Design the upper frame of a small maze robot, five a year, for rooms up to 35 °C. Datum: robot centre, frame underside, y to the rear. M3 screws enter from below at (±28, ±36). Eight upright sensor boards, 25.4 by 17.8 mm, face outward every 45°, their middles 12 mm up but that of the left one as seen from the front, toward −x, 34 mm; each is held by 2 mm screws, 5 mm deep, 20.32 mm apart and 6.35 mm below its middle. A right-angle header sits behind each board, from 5.1 mm above its middle upward. An octagonal circuit board, 77 mm across flats, lies 13 mm up on M2.5 screws at (±24, ±24); two 11 mm tabs at x = ±19.5 reach y = 48. Switch pins stand out 1.4 mm below the tab at x = 19.5; the other tab has a USB socket, whose plug comes in from the rear and needs a way 13 mm wide from 12 mm up. A radio module's aerial reaches past the board's front edge and needs room 19.4 mm wide about x = −6.4, out to y = −46, from 12 mm up. Lid posts with M3 studs stand on top at (8, −43.5) and (−8, 43.5), each pressing with up to 50 N. Two battery cells, 20 by 42 mm, centred at x = ±28, push up against the underside from foam. Stay within 120 mm across.

Seats in eight directions and on several levels, for five pieces a year, suit a filament print. PLA holds its shape at 35 °C. The flat underside lies on the bed, and pillars, ledges and cell bars all rise from it, so no supports are needed.

The outside is a 104 mm square with its corners cut, which gives eight flat sensor faces. The inside is an octagon of 78 mm, 0.5 mm clear of the board all round. The 12 to 13 mm between them holds the heat-set inserts for the M3 screws and posts.

Four pillars 7.2 mm wide and two ledges carry the board at 13 mm. Bars 10 mm wide and 2 mm thick run lengthwise over the cells. Notches 13 mm wide let the tabs out.

The left sensor stands on a wall 3 mm thick. Its screws need 5 mm, so a rib makes the wall 6 mm deep behind each.

CAD program (CadQuery, mm):

```python
"""Ring, its underside at z = 0. PLATE_TOP, the constants that end in _Z and sensor_face count heights from the ground."""

import math
import cadquery as cq

BODY_W = 104
BODY_FACE = 40
WHEEL_R = 19
MOTOR_H = 10
MOTOR_HEADROOM = 0.5  # between the motors and the robot's base plate, which lies below this frame
PLATE_Z = WHEEL_R + MOTOR_H / 2 + MOTOR_HEADROOM
PLATE_T = 3
PLATE_TOP = PLATE_Z + PLATE_T
PILOT_D = 1.6  # for all 2 mm tapping screws
CELL_AT = 28
BAR_W, BAR_T = 10, 2  # the ring's bar over each cell
SPACER_L = 11.5
SPACER_X, SPACER_Y = 28, 36
RING_Z = PLATE_TOP + SPACER_L
RING_H = 17
RING_INSIDE, RING_CORNER_R = 78, 2
WALL_T, WALL_H = 3, 18  # carries the left sensor
AERIAL_X, AERIAL_W, AERIAL_AT, AERIAL_DEPTH = -6.4, 19.4, 46, 5
INSERT_M3, INSERT_M25 = 4, 3.5
PILLAR_W, LEDGE_W, LEDGE_L = 7.2, 2.5, 26
LEAD_IN = 0.3
SENSOR_T = 1.6
SENSOR_HOLES = (20.32, 12.7)
SENSOR_Z = 51
SENSOR_SCREW_L = 6  # in the lower holes
RAISED, RAISE = 6, 22  # the face with the wall, counted from the front toward the right, and its sensor's lift
BOARD_Z = 52
BOARD_SCREW = 24
TAB_X = 19.5
TAB_W = 11
TAB_END = 48
TAB_PLAY = 1
POST_X, POST_Y = 8, 43.5
SPACERS = [(sx * SPACER_X, sy * SPACER_Y) for sx, sy in ((1, -1), (1, 1), (-1, 1), (-1, -1))]
POSTS = [(POST_X, -POST_Y), (-POST_X, POST_Y)]
BOARD_SCREWS = [(sx * BOARD_SCREW, sy * BOARD_SCREW) for sx, sy in ((1, -1), (1, 1), (-1, 1), (-1, -1))]
DIAGONAL = (BODY_W + BODY_FACE) / 2 / math.sqrt(2)


def sensor_face(k):
    """The middle of sensor k's back, z looking out from the ring."""
    middle = (0, -(DIAGONAL if k % 2 else BODY_W / 2), SENSOR_Z + RAISE * (k == RAISED))
    return cq.Location((0, 0, 0), (0, 0, 1), 45 * k) * cq.Location(middle, (1, 0, 0), 90)


def lead_in_holes(places, d, depth, up=False):
    """Holes with a lead-in, sunk from the given places."""
    way = cq.Vector(0, 0, 1 if up else -1)
    mouth = cq.Solid.makeCone(d / 2 + LEAD_IN, d / 2, LEAD_IN, dir=way)
    hole = cq.Solid.makeCylinder(d / 2, depth, dir=way).fuse(mouth)
    return cq.Workplane().pushPoints(places).eachpoint(lambda place: hole.moved(place))


ring = (
    cq.Workplane()
    .box(BODY_W, BODY_W, RING_H, centered=(True, True, False))
    .edges("|Z")
    .chamfer((BODY_W - BODY_FACE) / 2)
    # Rounded corners, but for the two at the wall's ends
    .edges("|Z and (not <X)")
    .fillet(RING_CORNER_R)
)
inside_r = RING_INSIDE / 2 / math.cos(math.pi / 8)  # to the corners
inside_angles = [math.radians(22.5 + 45 * k) for k in range(8)]
ring = ring.cut(
    cq.Workplane()
    .polyline([(inside_r * math.cos(a), inside_r * math.sin(a)) for a in inside_angles])
    .close()
    .extrude(RING_H)
)

# Pillars and ledges under the controller board
ring = ring.union(
    cq.Workplane()
    .polarArray(BOARD_SCREW * math.sqrt(2) + 3, 45, 360, 4)
    .slot2D(6 + PILLAR_W, PILLAR_W)
    .extrude(BOARD_Z - RING_Z)
)
ring = ring.union(
    cq.Workplane()
    .rarray(RING_INSIDE, 1, 2, 1)
    .rect(2 * LEDGE_W, LEDGE_L)
    .extrude(BOARD_Z - RING_Z)
)
ring = ring.cut(lead_in_holes([(x, y, BOARD_Z - RING_Z) for x, y in BOARD_SCREWS], INSERT_M25, 6))

# Bars that keep the cells down on their foam
ring = ring.union(
    cq.Workplane()
    .rarray(2 * CELL_AT, 1, 2, 1)
    .box(BAR_W, 2 * BOARD_SCREW, BAR_T, centered=(True, True, False))
)

# Seats of the board's tabs, with a groove for their pins and room for the USB plug
ring = ring.cut(
    cq.Workplane(origin=(0, BOARD_SCREW, BOARD_Z - RING_Z))
    .rarray(2 * TAB_X, 1, 2, 1)
    .box(TAB_W + 2 * TAB_PLAY, BODY_W, RING_H, centered=(True, False, False))
)
ring = ring.cut(
    cq.Workplane(origin=(0, RING_INSIDE / 2 - 1, BOARD_Z - RING_Z - 2.6))
    .rarray(2 * TAB_X, 1, 2, 1)
    .box(TAB_W - 3, BODY_W, 2.6, centered=(True, False, False))
)
ring = ring.cut(
    cq.Workplane(origin=(-TAB_X, TAB_END, BOARD_Z - RING_Z - 1))
    .box(TAB_W + 2 * TAB_PLAY, BODY_W, 1, centered=(True, False, False))
)

# Room for the radio module's aerial
ring = ring.cut(
    cq.Workplane(origin=(AERIAL_X, -AERIAL_AT, RING_H - AERIAL_DEPTH))
    .box(AERIAL_W, 10, AERIAL_DEPTH, centered=(True, False, False))
)

# Wall for the left sensor, with a rib behind each screw
ring = ring.union(
    cq.Workplane(origin=(-BODY_W / 2, 0, RING_H))
    .box(WALL_T, BODY_FACE, WALL_H, centered=(False, True, False))
)
ring = ring.union(
    cq.Workplane(origin=(-BODY_W / 2, 0, RING_H))
    .pushPoints([(0, SENSOR_HOLES[0] / 2), (0, -SENSOR_HOLES[0] / 2)])
    .box(2 * WALL_T, 5, WALL_H - 4, centered=(False, True, False))
)

# Seats of the heat-set inserts
ring = ring.cut(lead_in_holes(SPACERS, INSERT_M3, 6.4, up=True))
ring = ring.cut(lead_in_holes([(x, y, RING_H) for x, y in POSTS], INSERT_M3, 7))

# Pilot holes for the sensors' lower screws
pilots = [
    cq.Location((0, 0, -RING_Z)) * sensor_face(k) * cq.Location((side * SENSOR_HOLES[0] / 2, -SENSOR_HOLES[1] / 2, 0))
    for k in range(8)
    for side in (1, -1)
]
ring = ring.cut(lead_in_holes(pilots, PILOT_D, SENSOR_SCREW_L - SENSOR_T + 0.6))

result = ring
```
